The front casters of a robotic mower swivel freely and drop when the nose is lifted, which signals the lift. This is the upright pin that does both. Yearly quantity: 16,000.

Heights are in mm from the underside of the caster fork's crown, upward.

- Fork crown: steel sheet 2.5 thick with a 12.1 hole. The pin must never come out of it.
- Plastic bush: bore 12.2, from 5 to 50 with the mower on the ground. Pin and fork drop 20 from there, and the bush must stay fully filled.
- A bell-shaped cam with a 2 thick top and a 10.2 bore sits above the bush, its seat at 70. An E-clip DIN 6799-8 retains it.
- Worst load: 180 N horizontally at the wheel axle, 48.5 below the bush, together with 75 N upward, 36 from the pin's axis.
- Wet and dirty below the bush.

A headed pin with one step suits cold heading: no bar is wasted, and 16,000 a year carries the tools. Low-carbon C10C heads well and welds to the fork. Bare, it would rust in the wet and could jam in the bush, and a jammed pin doesn't signal the lift; so pin and fork are zinc-plated and passivated together after welding.

The 18 × 3.6 mm head bears against the crown from below, so the fork hangs on it when the nose is lifted; ground load passes from the crown through a washer into the bush. The shank is 12 mm. At the bush's mouth the bending stress is (180 × 48.5 + 75 × 36) / 170 mm³ = 67 MPa, low for this steel.

The shank runs 70 mm, exactly the bush's top plus the drop, so the bush is filled at both ends of travel. There it steps to a 10 mm neck, and the shoulder seats the cam. A groove 8 mm in diameter and 1.05 mm wide starts 2.1 mm above the shoulder, which leaves the cam 0.1 mm of play under the clip.

The part in build123d (millimetres):

```python
"""Caster stem. Its neck carries the lift cam and the clip.
z = 0 is the ground; the underside of the fork's crown, from which the brief counts, is at z = 78.5."""

from build123d import *

APRON_Z = 88
FORK_T = 2.5
FORK_TOP = 81
STEM_D, STEM_TOP, STEM_HEAD, STEM_NECK_D, CASTER_DROP = 12, 154, (18, 3.6), 10, 20
BUSH_L = 45
BUSH_FLANGE = (23, 4.5)
BUSH_TOP = APRON_Z - BUSH_FLANGE[1] + BUSH_L
CAM_WALL = 2
CAM_SEAT_Z = BUSH_TOP + CASTER_DROP
CLIP_Z = CAM_SEAT_Z + CAM_WALL + 0.1
CLIP_GROOVE = (8, 1.05)


def stem_profile():
    under, r = FORK_TOP - FORK_T, STEM_D / 2
    return [(0, under - STEM_HEAD[1]), (STEM_HEAD[0] / 2 - 0.5, under - STEM_HEAD[1]), (STEM_HEAD[0] / 2, under - STEM_HEAD[1] + 0.5), (STEM_HEAD[0] / 2, under), (r, under), (r, CAM_SEAT_Z),
            (STEM_NECK_D / 2, CAM_SEAT_Z), (STEM_NECK_D / 2, STEM_TOP - 0.5), (STEM_NECK_D / 2 - 0.5, STEM_TOP), (0, STEM_TOP)]


with BuildPart() as stem:
    with BuildSketch(Plane.XZ):
        Polygon(*stem_profile(), align=None)
        with Locations((CLIP_GROOVE[0] / 2, CLIP_Z)):
            Rectangle(2, CLIP_GROOVE[1], align=Align.MIN, mode=Mode.SUBTRACT)  # groove for DIN 6799 - 8
    revolve(axis=Axis.Z)

result = stem.part
```
